A trailer jack's leg must slide out of its housing tube without turning. This part is fixed in the tube's bore and runs in a groove along the leg.
- Tube bore: 51.75 mm. The press shop can't form the tube itself.
- Leg: 50.8 mm outside. Its groove is 5.2 mm deep, with a floor 3.2 mm wide and flanks at 60° to the floor.
- At full extension the leg still covers the bore from the tube's lower end up to 107 mm. The key must stay within that length.
- Torque on the leg: up to 31 N m, either way.
- The leg is slid on to the key at assembly, and travels 356 mm along it, greased.
- 100,000 a year.

A plain round rod suits a V groove: it touches the flat flanks, never the corners. I cut it from 5 mm S235 wire, which welds readily to the tube.

Lying against the bore, it reaches in to 20.9 mm from the axis. The groove's floor is at 20.2 mm, so it clears by 0.7 mm, and each flank by about 0.5 mm.

The flank's push acts 20.2 mm from the axis, so 31 N m gives 1.5 kN. Over the 78 mm between the chamfers that is 20 N/mm, where a short pin would press far harder on the groove. The 80 mm length fits inside the 107 mm that the leg always covers. A 1 mm chamfer at each end leads the groove on.

The model, in CadQuery:

```python
"""Key."""

import cadquery as cq

KEY_D = 5
KEY_L = 80
KEY_EDGE = 1

result = (
    cq.Workplane("XY")
    .circle(KEY_D / 2)
    .extrude(KEY_L)
    .edges("%CIRCLE")
    .chamfer(KEY_EDGE)
)
```
